Design the front end of a servo motor of 4.5 N m peak that is used three times in a robot, 750 a year: once bolted straight to a gearbox with an 80 mm centring recess 3 mm deep, and twice beside a belt that has to be tensioned and pulls up to 262 N. All fix with M6 screws on an 86 mm square, and screws next to one motor limit it to 54 mm either side of the axis. Behind the flange comes a housing of 98 mm outside and 85.05 mm bore with four M3 threads on a 91.5 mm circle, and the flange also holds the front bearing, 15 x 32 x 9, whose front face lies 2 mm behind the mounting face.

One flange has to be centred in one place and adjustable in the other two. For the gearbox I raise a ring on the front face, 79.98 mm across and 2.5 mm high. For the belts, the four M6 holes are slots with 2 mm between end centres. On the gearbox the ring sets the position and the slots do no harm.

The plate is 104 mm square and 8 mm thick. A spigot of 85 mm enters the housing by 2 mm, so the bearing seat can be 8 mm deep behind a 2 mm lip and hold nearly all of the bearing's width. The M3 heads are sunk 3.3 mm, below the mounting face and outside the ring.

It is milled from 6061 plate. Spigot and bearing seat are cut in one holding, since they keep the rotor central in the stator, and the ring is then turned true to them.

The model, in CadQuery:

```python
"""Main motor flange."""

import cadquery as cq

THREAD = {2.5: (0.45, 2.05, 2.9, 4.5, 2), 3: (0.5, 2.5, 3.4, 5.5, 2.5), 4: (0.7, 3.3, 4.5, 7, 3), 5: (0.8, 4.2, 5.5, 8.5, 4),
          6: (1, 5, 6.6, 10, 5), 8: (1.25, 6.8, 9, 13, 6), 10: (1.5, 8.5, 11, 16, 8)}
MAIN_MOTOR = dict(od=98, square=104, corner=10, flange=8, mount=43, bolt=6, stator=85, gap=63, stack=23, coil=5.5, bore=51, bearing=(15, 32, 9),
                  wall=48, brake=(83.5, 17), brake_pcd=76, length=89, screw=3, pcd=91.5, shaft=14, out=30, lead=7, side_lead=79.5, pilot=(80, 40), wave=(0.25, 2.5), keyed=True)
MOTOR_PILOT, PILOT_FIT = 2.5, 0.02  # the ring on the flange's face that centres a motor on its gearbox: height and play
MOTOR_SPIGOT = 2
BELT_SLOT = 2


m = MAIN_MOTOR

outside, pilot, hollow = m["bearing"][1], m["pilot"][0] - PILOT_FIT, m["pilot"][1]

spigot = cq.Workplane("XY").circle(m["stator"] / 2).extrude(-(m["flange"] + MOTOR_SPIGOT))
ring = (
    cq.Workplane("XY")
    .circle(pilot / 2)
    .circle(hollow / 2)
    .extrude(MOTOR_PILOT)
    .faces(">Z")
    .edges(cq.selectors.RadiusNthSelector(1))
    .chamfer(0.4)
)

flange = (
    cq.Workplane("XY")
    .rect(m["square"], m["square"])
    .extrude(-m["flange"])
    .edges("|Z")
    .fillet(m["corner"])
    .union(spigot)
    .union(ring)
)

# A bore that fits, with its lead-in.
flange = (
    flange.faces("<Z")
    .workplane(origin=(0, 0, 0))
    .hole(outside - 5)
    .faces("<Z")
    .workplane(origin=(0, 0, 0))
    .hole(outside, m["flange"] + MOTOR_SPIGOT - 2)
    .faces("<Z")
    .edges(cq.selectors.RadiusNthSelector(0))
    .chamfer(0.5)
)

flange = (
    flange.copyWorkplane(cq.Workplane("XY"))
    .polarArray(m["pcd"] / 2, 22.5, 360, 4)
    .cboreHole(THREAD[m["screw"]][2], THREAD[m["screw"]][3] + 0.5, m["screw"] + 0.3)
)

# slots, to tension a belt
slots = (
    cq.Workplane("XY")
    .rarray(2 * m["mount"], 2 * m["mount"], 2, 2)
    .slot2D(BELT_SLOT + THREAD[m["bolt"]][2], THREAD[m["bolt"]][2])
    .extrude(-m["flange"])
)

result = flange.cut(slots)
```
